- Fixed wall between the two air spaces of a vane motor. Datum: middle of the chamber on the motor axis; x runs through the wall, z along the axis.
- Chamber: 62 mm diameter, z-13 to z13, R3 corners. The turning hub inside it is 27 mm in diameter.
- Each end wall has two holes, 4.25 mm wide and 2.3 mm deep, at x22.25, y±4.3.
- An elastic seal is moulded round the edge afterwards. It needs a bed 1.8 mm wide with its floor 1.5 mm from chamber and hub, and a place for its gate.
- Load: 8 bar on either side, 364 N, centred at x22.25, reversing at each swing.
- Room: 18° each side of x, up to the air ports; 14° at the hub, where the vane comes close.
- Greased, dry air. 1,500 a year.

The load reverses at every swing and the seal has to be moulded on, so the core is glass-filled PA6. It parts in its middle plane, with 0.6° of draft toward both ends.

A 4.5 mm web spans the chamber and stays 0.5 mm clear of its walls, so only seal and pegs touch. A rib 11.4 mm wide runs from end to end at the pegs' radius. As a beam over 26 mm, the wall sees 364 x 26 / 8 = 1.2 N m, or about 15 MPa with the rib. A 3 mm gusset in the middle plane widens from the hub outwards.

Two 4 mm pegs at each end enter the housings. They lie at the radius where the air's force acts, so the force doesn't tip the wall about them. Each carries about 91 N, or 7 MPa in shear.

Along the outer edge, the seal's bed runs out over one side of the web. The seal can be gated there, clear of its rubbing lip.

CAD program (build123d, mm):

```python
"""Partition."""

import math
from build123d import *

EDGE = 0.3
CHAMBER_D = 62
CHAMBER_W = 26
CHAMBER_CORNER = 3
HUB_D = 27
WEB_T, GUSSET_T, DRAFT = 4.5, 3, 0.6
VANE_GAP = 0.5  # between the hard cores and the chamber's walls
SEAL_BED_W, SEAL_T = 1.8, 1.5  # each seal has a bed in its core
GATE_LAND_L = 4
WEDGE_FOOT_W = 4.6
WEDGE_HEAD_W = 15
PEG_R = (CHAMBER_D + HUB_D) / 4  # where the air's force on the partition acts
PEG_Y = 4.3
PEG_D = 4
PEG_L = 2
RIB_T = 2.8
PEGS = [(PEG_R, -PEG_Y), (PEG_R, PEG_Y)]


def half_section(outside, inside):
    """The sketch that is revolved into a turned piece."""
    points = outside + inside[::-1]
    with BuildSketch(Plane.XZ) as sketch:
        Polygon(*[(d / 2, z) for d, z, *_ in points], align=None)
        for d, z, edge in (p for p in points if len(p) == 3):
            corner = sketch.vertices().sort_by_distance((d / 2, z, 0))[0]
            chamfer(corner, edge) if edge > 0 else fillet(corner, -edge)
    return sketch.sketch


def chamber_room(inset, inner_d, draft=DRAFT):
    """The chamber, smaller by inset, with draft from its middle plane."""
    half, slope = CHAMBER_W / 2 - inset, 2 * math.tan(math.radians(draft))
    outer_d, corner = CHAMBER_D - 2 * inset, inset - CHAMBER_CORNER
    outside = [(outer_d - half * slope, -half, corner), (outer_d, 0), (outer_d - half * slope, half, corner)]
    return revolve(half_section(outside, [(inner_d + half * slope, -half), (inner_d, 0), (inner_d + half * slope, half)]), Axis.Z, mode=Mode.PRIVATE)


def blade(r0, r1, w0, w1, length, draft=DRAFT):
    """A radial plate along X, w0 to w1 wide, with draft from the middle plane."""
    with BuildPart() as plate:
        for z in (-length / 2, 0, length / 2):
            less = abs(z) * math.tan(math.radians(draft))
            with BuildSketch(Plane.XY.offset(z)):
                Polygon((r0 + less, less - w0 / 2), (r1 - less, less - w1 / 2), (r1 - less, w1 / 2 - less), (r0 + less, w0 / 2 - less), align=None)
        loft(ruled=True)
    return plate.part


def seal_slab():
    """The radial plane in which a seal runs round its core."""
    return blade(HUB_D / 2 - 1.5, CHAMBER_D / 2 + 2, SEAL_BED_W, SEAL_BED_W, CHAMBER_W + 2, draft=-DRAFT)


def gate_land():
    """The side of the web's tip that the seal's bed covers."""
    web = blade(HUB_D / 2, CHAMBER_D / 2 + 1, WEB_T, WEB_T, CHAMBER_W)
    side = Box(2 * GATE_LAND_L, WEB_T, 2 * CHAMBER_W, align=(Align.MIN, Align.MAX, Align.CENTER), mode=Mode.PRIVATE)
    return web & side.moved(Pos(CHAMBER_D / 2 - GATE_LAND_L, 0, 0))


tip, hub = CHAMBER_D / 2, HUB_D / 2
rib_w = 2 * PEG_Y + RIB_T
with BuildPart() as part:
    add(blade(hub - 1, tip + 1, WEB_T, WEB_T, CHAMBER_W))
    add(blade(hub - 1, tip + 1, WEDGE_FOOT_W, WEDGE_HEAD_W, GUSSET_T))
    add(blade(PEG_R - RIB_T / 2, PEG_R + RIB_T / 2, rib_w, rib_w, CHAMBER_W))
    add(chamber_room(VANE_GAP, HUB_D + 2 * VANE_GAP), mode=Mode.INTERSECT)
    add((seal_slab() + gate_land()).cut(chamber_room(SEAL_T, HUB_D + 2 * SEAL_T)), mode=Mode.SUBTRACT)
    end = CHAMBER_W / 2 + PEG_L
    waist = PEG_D + 2 * end * math.tan(math.radians(DRAFT))
    peg = revolve(half_section([(PEG_D, -end, EDGE), (waist, 0), (PEG_D, end, EDGE)], [(0, -end), (0, end)]), Axis.Z, mode=Mode.PRIVATE)
    with Locations(*PEGS):
        add(peg)

result = part.part
```
